Fixed body of an exoskeleton joint motor; 1,000 a year. Heights run from the bracket face.

- Bracket: 50 mm land; eight M3 on 42.5 mm. Eight M2.5 on 55 mm, midway between them, seated at 4 mm.
- Output flange, 34 mm, turns in the front opening.
- Front bearing, 37 mm outside, 3 to 7 mm: slides in from behind, stopped forward.
- Ring gear: 46 mm flange, 6 to 11 mm, centred here. Eight M2.5 x 6 screws on 41 mm, in line with the 55 mm holes, enter it by 2.6 mm, heads sunk. Two 2 mm dowels, 3 mm deep, on 41 mm at 11.25° and 191.25° from a screw.
- Stator core: 59 mm bore, 9.5 to 17.55 mm, bonded.
- Room: 61 mm across ahead of the core; rotor at 20.5 mm.
- Stall torque: 21.7 N m from the ring gear, 3.1 from the core. Front bearing: 1,310 N radial, 225 N forward.
- -20 to +65 °C, under a cover.

Bearing, ring gear and stator must share one axis, so their three seats are turned in one chucking. Aluminium 6061-T6 keeps the body light and leads the coils' heat to the bracket.

The front opening is 34.5 mm, which leaves 0.25 mm round the flange. The 3 mm lip round it stops the bearing. A 46 mm pilot, 2 mm deep, centres the ring gear; behind it the bore opens to 50 mm to clear the gear's flange.

The stator seat is 58.95 mm, leaving 0.05 mm for the bond. A groove 0.8 mm wide where it meets its shoulder lets the core sit flat.

Ring gear screws sit in 2.6 mm counterbores, with 3.4 mm of metal under their heads, but only 0.4 mm where the counterbores overlap the bearing seat. Their holes pass 0.65 mm from the bearing seat, so they only clamp and the dowels take the torque. Scallops of 7 mm open the land's edge down to the outer holes. The M3 threads run the full 6 mm to the ring gear.

The part in build123d (millimetres):

```python
"""Housing. z = 0 is the bracket face; levels named _AT count from the output flange's face, 0.5 mm ahead of it."""

import math
from build123d import *

LAND_AT, STEP_AT, CORE_AT, RIM_AT = 0.5, 4.5, 10, 18  # housing: mounting land, outer step, stator shoulder, open end
RING_AT = 6.5
GEARS_AT = 7.5
EDGE, LEAD = 0.2, 0.3  # broken edges, lead-in chamfers
M2_5 = dict(d=2.5, pitch=0.45, head=4.5, high=2.5, key=2, clear=2.7, bore=4.8)
M3 = dict(d=3, pitch=0.5, head=5.5, high=3, key=2.5, clear=3.2, bore=5.8)
HEAD_SUNK = 0.1
BIG_OD = 37
BIG_B = 4
FRONT_BIG_AT = GEARS_AT - BIG_B
SLIP = 0.01
FRONT_BIG_SEAT = BIG_OD + SLIP
LAND_D, HOUSING_D, RECESS_D, MOUTH_D = 50, 60, 50, 34.5
CORE_BORE, GLUE_PLAY = 59, 0.05  # the stator's bonded seat leaves 0.025 of offset
RELIEF_W, RELIEF_DEEP = 0.8, 0.25  # under the stator's shoulder
PILOT_DEEP = 2
HOLES = 8
OUTER_PCD, OUTER_TAP, SCALLOP_D = 55, 6, 7
MOUNT_PCD, RING_SCREW_PCD = 42.5, 41  # the ring screws pass 0.65 from the bearing's seat; they only clamp, and the dowels take the shear
HOUSING_L = RIM_AT - LAND_AT
RING_FLANGE_D = 46
DOWELS, DOWEL_D, DOWEL_L, DOWEL_ANGLE = 2, 2, 6, 11.25
DOWEL_DRILL = 3.8
REAM_STOCK = 0.2
DOWEL_PILOT_D = DOWEL_D - REAM_STOCK


def broken(corners):
    """The points of a closed section (r, z); a third number chamfers that corner."""
    points = []
    for before, here, after in zip(corners[-1:] + corners, corners, corners[1:] + corners[:1]):
        if len(here) == 2:
            points.append(here)
            continue
        for other in (before, after):
            share = here[2] / math.dist(here[:2], other[:2])
            points.append(tuple(here[k] + (other[k] - here[k]) * share for k in (0, 1)))
    return points


def section(corners):
    with BuildSketch(Plane.XZ) as half:
        with BuildLine():
            Polyline(broken(corners), close=True)
        make_face()
    return half.sketch


def reamed(d, pilot_d, ream, drill, lead):
    """A blind pin hole from z = 0 upward: lead-in, reamed seat and flat-bottomed pilot hole."""
    with BuildPart(mode=Mode.PRIVATE) as hole:
        revolve(section([(0, 0), (d / 2 + lead, 0), (d / 2, lead), (d / 2, ream), (pilot_d / 2, ream), (pilot_d / 2, drill), (0, drill)]), Axis.Z)
    return hole.part


UP, FLIP = (Align.CENTER, Align.CENTER, Align.MIN), Rot(180, 0, 0)
STEP_Z, SHOULDER_Z = STEP_AT - LAND_AT, CORE_AT - LAND_AT
LIP_Z, PILOT_Z = FRONT_BIG_AT - LAND_AT, RING_AT - LAND_AT
SEAT_D = CORE_BORE - GLUE_PLAY

with BuildPart() as housing:
    revolve(section([
        (MOUTH_D / 2, 0, EDGE), (LAND_D / 2, 0, EDGE), (LAND_D / 2, STEP_Z), (HOUSING_D / 2, STEP_Z, EDGE), (HOUSING_D / 2, SHOULDER_Z, EDGE),
        (SEAT_D / 2 - RELIEF_DEEP, SHOULDER_Z), (SEAT_D / 2 - RELIEF_DEEP, SHOULDER_Z + RELIEF_W), (SEAT_D / 2, SHOULDER_Z + RELIEF_W),
        (SEAT_D / 2, HOUSING_L, LEAD), (RECESS_D / 2, HOUSING_L, LEAD), (RECESS_D / 2, PILOT_Z + PILOT_DEEP),
        (RING_FLANGE_D / 2, PILOT_Z + PILOT_DEEP, LEAD), (RING_FLANGE_D / 2, PILOT_Z),
        (FRONT_BIG_SEAT / 2, PILOT_Z, EDGE), (FRONT_BIG_SEAT / 2, LIP_Z), (MOUTH_D / 2, LIP_Z)]), Axis.Z)
    with PolarLocations(OUTER_PCD / 2, HOLES):  # outer mounting holes, tapped from both ends
        Cylinder(SCALLOP_D / 2, STEP_Z, align=UP, mode=Mode.SUBTRACT)
        Cylinder((M2_5["d"] - M2_5["pitch"]) / 2, HOUSING_L, align=UP, mode=Mode.SUBTRACT)
        with Locations((0, 0, STEP_Z), (0, 0, HOUSING_L - OUTER_TAP)):
            Cylinder(M2_5["d"] / 2, OUTER_TAP, align=UP, mode=Mode.SUBTRACT)
    with PolarLocations(MOUNT_PCD / 2, HOLES, 180 / HOLES):  # inner mounting holes
        Cylinder(M3["d"] / 2, PILOT_Z, align=UP, mode=Mode.SUBTRACT)
    with PolarLocations(RING_SCREW_PCD / 2, HOLES):
        Cylinder(M2_5["bore"] / 2, M2_5["high"] + HEAD_SUNK, align=UP, mode=Mode.SUBTRACT)
        Cylinder(M2_5["clear"] / 2, PILOT_Z, align=UP, mode=Mode.SUBTRACT)
    hole = reamed(DOWEL_D, DOWEL_PILOT_D, DOWEL_L / 2, DOWEL_DRILL, EDGE)  # H7 for the m6 dowels
    with PolarLocations(RING_SCREW_PCD / 2, DOWELS, DOWEL_ANGLE), Locations(Pos(0, 0, PILOT_Z) * FLIP):
        add(hole, mode=Mode.SUBTRACT)

result = housing.part
```
